We need the load-carrying body of a vented 1U rack shelf, 3,000 a year. It hangs from the two front posts only.

Datum: rack centre line, post faces, bottom of the 44.45 mm unit.

- Posts: 450 mm apart at least. M6 screws at ±232.55 mm, 6.35 and 38.1 mm up. Panel width 482.6 mm.
- Devices: two, each 222.25 mm wide, side by side, sliding on from front or rear. Base threads (4-40 to M4) lie in unknown places.
- One known layout, centred in each half: 4-40 threads front left and rear right, 205.2 × 113 mm apart, the first 18.6 mm behind the device's face, which is flush with our front. Flat 82° heads, 5.7 mm across, must sit flush underneath.
- Load: 111 N, at worst on the middle half-rack width, without permanent set.
- Floor at least 30 % open; depth up to 155 mm.

Dry indoor use, handled with bare hands.

Two devices take 444.5 mm of a 450 mm opening, so each side can afford only one thin wall. I fold floor, walls and ears from one 2 mm blank: 444.8 mm inside, 448.8 outside. A 3 mm sheet would not enter.

With the load in the middle, the roughly 40 mm of steel left at the floor's weakest section sees up to about 350 MPa. That calls for S355MC, 355 MPa yield. The flat floor still sags several millimetres; a lip would stop devices sliding on. Only 0.4 mm is free under the floor in its own unit, so a loaded shelf hangs into the unit below. Above 2 kg it needs room there, so the fitting instructions tell the installer to leave that unit empty; a shelf so loaded takes up two units of the rack.

Crosswise and front-to-back slots, 5 mm wide, and round holes catch unknown threads and open about 36 % of the floor. Countersunk 3.3 mm holes serve the known layout, whose rear thread at 131.6 mm sets the 139.7 mm depth.

The ears have 10 × 7 mm ovals to absorb post errors. Notches and slits separate the bends at the front corners.

At this volume a turret punch and press brake suit the pattern. Powder coat protects it.

CAD program (FreeCAD, mm):

```python
"""Shelf.

Origin: rack centre line, front of the ears, underside of the floor. The post faces
are at y = T, and the bottom of the 44.45 mm unit is at z = -0.4. Y points to the rear.

Fitting: above 2 kg, leave the unit below empty, as the loaded floor sags into it.
"""

import math

import FreeCAD as App
import Part
from FreeCAD import Vector

T = 2
BEND_R = 1.6                # inside
BEND = BEND_R + T           # outside
PANEL_W = 482.6
HEIGHT = 43.65
RACK_HOLES_X = 465.1
RACK_HOLES_Z = 31.75
EAR_SLOT_L, EAR_SLOT_W = 10, 7          # for 10-32 or M6 rack screws
EAR_SLOT_X = RACK_HOLES_X / 2 + 1       # away from the bend; M6 still passes where the posts stand 1.6 closer
EAR_R = 1                   # outer corners, where hands hold the shelf
HALF_RACK, PLAY = 222.25, 0.3           # two half-rack devices stand side by side between the coated walls
WIDTH = 2 * HALF_RACK + PLAY + 2 * T    # over the walls; the posts stand 450 apart
DEPTH = 139.7
CORNER_R = 3                # upper rear corner of a wall
NOTCH_X = WIDTH / 2 - BEND - T          # the floor's front edge ends a punch's width from the ear
RELIEF_W = T                # slit between the ear's bend and the wall's, which deepens the notch
RELIEF_Z = BEND + RELIEF_W  # its round end
FIELD_X = 111.1
ROW_Y, ROW_PITCH = 8.9, 7.62
BLOCK_PITCH = 89
HOLE_X = 14.4               # round holes, each side of a block's middle
PAIR_X = 4.8                # front-to-back slots, likewise
SLOT_PITCH = 23.8
HOLE_D = 4.3                # clears 4-40, 6-32 and M3
SLOT_W = 5                  # clears M4 and No. 10; smaller screws than 6-32 take a washer
SHORT_L = 12
LONG_L = SLOT_PITCH - T     # leaves a web of one thickness
BLOCK_L = 20                # in the blocks, either way: webs of one thickness and more
PATTERN = ["o = o  > =  o > o  = >  o - .",
           "  .   = = =   .   = = =   .  ",
           "o H o  = =  o h o  = =  o H o",
           "  .   > . =   .   > = .   .  ",
           "o = .  = .  o . o  . =  . = o",
           "  -   = < =   -   = > =   -  ",
           "o = o  = =  o = o  = =  o = o",
           "  .   = = =   .   = = =   .  ",
           "o H o  = =  o H o  = =  o H o",
           "  .   = < =   .   = . =   .  ",
           ". - o  > .  o . o  . >  o - .",
           "  -   > = =   .   = = .   -  ",
           "o = o  = =  o = o  = =  o = o",
           "  .   = = =   .   = = =   .  ",
           ". H o  < =  o h o  = <  o H o",
           "  .   = . =   .   > = .   .  ",
           "o = o  = =  o = o  = =  o = o"]
BLOCKS = [-BLOCK_PITCH, 0, BLOCK_PITCH]
BAYS = [-BLOCK_PITCH / 2, BLOCK_PITCH / 2]
EVEN_COLUMNS = sorted([x + i * HOLE_X for x in BLOCKS for i in (-1, 0, 1)]
                      + [x + i * SLOT_PITCH / 2 for x in BAYS for i in (-1, 1)])
ODD_COLUMNS = sorted(BLOCKS + [x + i * SLOT_PITCH for x in BAYS for i in (-1, 0, 1)])
LEFT_SHIFTS = {(6, 5): -1, (6, 7): 1, (16, 5): -1, (16, 8): -1.3}   # one thickness from a countersink
RIGHT_SHIFTS = LEFT_SHIFTS | {(14, 3): -1, (14, 4): 1, (14, 8): -1, (14, 9): 1, (16, 3): -1, (16, 9): 1}
FIELDS = {-FIELD_X: LEFT_SHIFTS, FIELD_X: RIGHT_SHIFTS}
DEVICE_X, DEVICE_PITCH = 102.6, 55.5
LEFT_CORNERS = [-DEVICE_X + i * DEVICE_PITCH for i in range(4)]
RIGHT_CORNERS = [-x for x in LEFT_CORNERS]
LEFT_ROWS, RIGHT_ROWS = (18.6, 108.3), (55.4, 131.6)
SMALL_HOLES = ([(x, y) for x in LEFT_CORNERS for y in LEFT_ROWS]
               + [(x, y) for x in RIGHT_CORNERS for y in RIGHT_ROWS]
               + [(x, RIGHT_ROWS[0]) for x in LEFT_CORNERS[::2]])
PLAIN_HOLES = [(x, y) for x in (-74, 2.2, 73.2) for y in (48, 105)]
LARGE_HOLES = [(x, y) for x in (-36.4, 36.4) for y in (56.1, 96.7)]
SMALL_D, LARGE_D = 3.3, 4.8
CONE = 82                               # ASME B18.6.3 flat heads, sunk into the underside
SMALL_SINK_D, LARGE_SINK_D = 5.7, 7.1   # for 4-40 and 6-32


def in_both_fields(points):
    return [(field + x, y) for field in FIELDS for x, y in points]


def floor_openings():
    """The centres of the floor's round holes, and of its slots by (length, angle)."""
    holes, slots = in_both_fields(PLAIN_HOLES), {}
    for field, shifts in FIELDS.items():
        for row, line in enumerate(reversed(PATTERN)):
            y = ROW_Y + row * ROW_PITCH
            for column, (sign, x) in enumerate(zip(line.split(), ODD_COLUMNS if row % 2 else EVEN_COLUMNS)):
                length = BLOCK_L if x in BLOCKS else LONG_L
                x += field + shifts.get((row, column), 0)
                if sign == "o":
                    holes.append((x, y))
                elif sign == "=":
                    slots.setdefault((length, 0), []).append((x, y))
                elif sign in "<->":
                    end = "<->".index(sign) - 1
                    slots.setdefault((SHORT_L, 0), []).append((x + end * (length - SHORT_L) / 2, y))
                elif sign in "Hh":
                    right = length if sign == "H" else SHORT_L
                    slots.setdefault((length, 90), []).append((x - PAIR_X, y))
                    slots.setdefault((right, 90), []).append((x + PAIR_X, y + (length - right) / 2))
    return holes, slots


def edges_at(shape, *middles):
    """The straight edges with these midpoints."""
    return [e for e in shape.Edges if any(e.CenterOfMass.isEqual(m, 0.01) for m in middles)]


def make_slot(length, width, height):
    """A slot along X, centred on the origin, that rises from z = 0."""
    r = width / 2
    x = length / 2 - r
    outline = Part.Wire([
        Part.makeLine(Vector(-x, -r, 0), Vector(x, -r, 0)),
        Part.Arc(Vector(x, -r, 0), Vector(x + r, 0, 0), Vector(x, r, 0)).toShape(),
        Part.makeLine(Vector(x, r, 0), Vector(-x, r, 0)),
        Part.Arc(Vector(-x, r, 0), Vector(-x - r, 0, 0), Vector(-x, -r, 0)).toShape(),
    ])
    return Part.Face(outline).extrude(Vector(0, 0, height))


HOLES, SLOTS = floor_openings()
COUNTERSINKS = [(SMALL_D, SMALL_SINK_D, in_both_fields(SMALL_HOLES)),
                (LARGE_D, LARGE_SINK_D, in_both_fields(LARGE_HOLES))]

# right half of the floor, with its wall
inside = Part.makeBox(WIDTH / 2 - T, DEPTH, HEIGHT, Vector(0, 0, T))
inside = inside.makeFillet(BEND_R, edges_at(inside, Vector(WIDTH / 2 - T, DEPTH / 2, T)))
shelf = Part.makeBox(WIDTH / 2, DEPTH, HEIGHT)
shelf = shelf.makeFillet(BEND, edges_at(shelf, Vector(WIDTH / 2, DEPTH / 2, 0)))
shelf = shelf.cut(inside)
shelf = shelf.makeFillet(CORNER_R, edges_at(shelf, Vector(WIDTH / 2 - T / 2, DEPTH, HEIGHT)))

# corner notch and bend relief
notch = Part.makeBox(WIDTH / 2 - NOTCH_X, BEND, HEIGHT, Vector(NOTCH_X, 0, 0))
relief = make_slot(2 * RELIEF_Z, RELIEF_W, WIDTH / 2 - NOTCH_X)
relief = relief.rotated(Vector(0, 0, 0), Vector(0, 1, 0), 90)
relief = relief.translated(Vector(NOTCH_X, BEND + RELIEF_W / 2, 0))
shelf = shelf.cut(notch).cut(relief)

# ear
bend_x = WIDTH / 2 + BEND_R
diagonal = math.sqrt(0.5)
ear_outline = Part.Wire([
    Part.makeLine(Vector(bend_x, 0, 0), Vector(PANEL_W / 2, 0, 0)),
    Part.makeLine(Vector(PANEL_W / 2, 0, 0), Vector(PANEL_W / 2, T, 0)),
    Part.makeLine(Vector(PANEL_W / 2, T, 0), Vector(bend_x, T, 0)),
    Part.Arc(Vector(bend_x, T, 0),
             Vector(bend_x - BEND_R * diagonal, BEND - BEND_R * diagonal, 0),
             Vector(WIDTH / 2, BEND, 0)).toShape(),
    Part.makeLine(Vector(WIDTH / 2, BEND, 0), Vector(WIDTH / 2 - T, BEND, 0)),
    Part.Arc(Vector(WIDTH / 2 - T, BEND, 0),
             Vector(bend_x - BEND * diagonal, BEND - BEND * diagonal, 0),
             Vector(bend_x, 0, 0)).toShape(),
])
ear = Part.Face(ear_outline).extrude(Vector(0, 0, HEIGHT))
ear = ear.makeFillet(EAR_R, edges_at(ear, Vector(PANEL_W / 2, T / 2, 0), Vector(PANEL_W / 2, T / 2, HEIGHT)))
ear_slot = make_slot(EAR_SLOT_L, EAR_SLOT_W, T).rotated(Vector(0, 0, 0), Vector(1, 0, 0), -90)
for z in (HEIGHT / 2 - RACK_HOLES_Z / 2, HEIGHT / 2 + RACK_HOLES_Z / 2):
    ear = ear.cut(ear_slot.translated(Vector(EAR_SLOT_X, 0, z)))
shelf = shelf.fuse(ear)
shelf = shelf.fuse(shelf.mirror(Vector(0, 0, 0), Vector(1, 0, 0))).removeSplitter()

# vent and mounting pattern
openings = [Part.makeCylinder(HOLE_D / 2, T, Vector(x, y, 0)) for x, y in HOLES]
for (length, angle), centres in SLOTS.items():
    slot = make_slot(length, SLOT_W, T).rotated(Vector(0, 0, 0), Vector(0, 0, 1), angle)
    openings += [slot.translated(Vector(x, y, 0)) for x, y in centres]
for hole_d, sink_d, centres in COUNTERSINKS:
    sink = (sink_d - hole_d) / 2 / math.tan(math.radians(CONE / 2))
    countersink = Part.makeCone(sink_d / 2, hole_d / 2, sink).fuse(
        Part.makeCylinder(hole_d / 2, T - sink, Vector(0, 0, sink)))
    openings += [countersink.translated(Vector(x, y, 0)) for x, y in centres]
shelf = shelf.cut(openings)

result = shelf
Part.show(result)
```
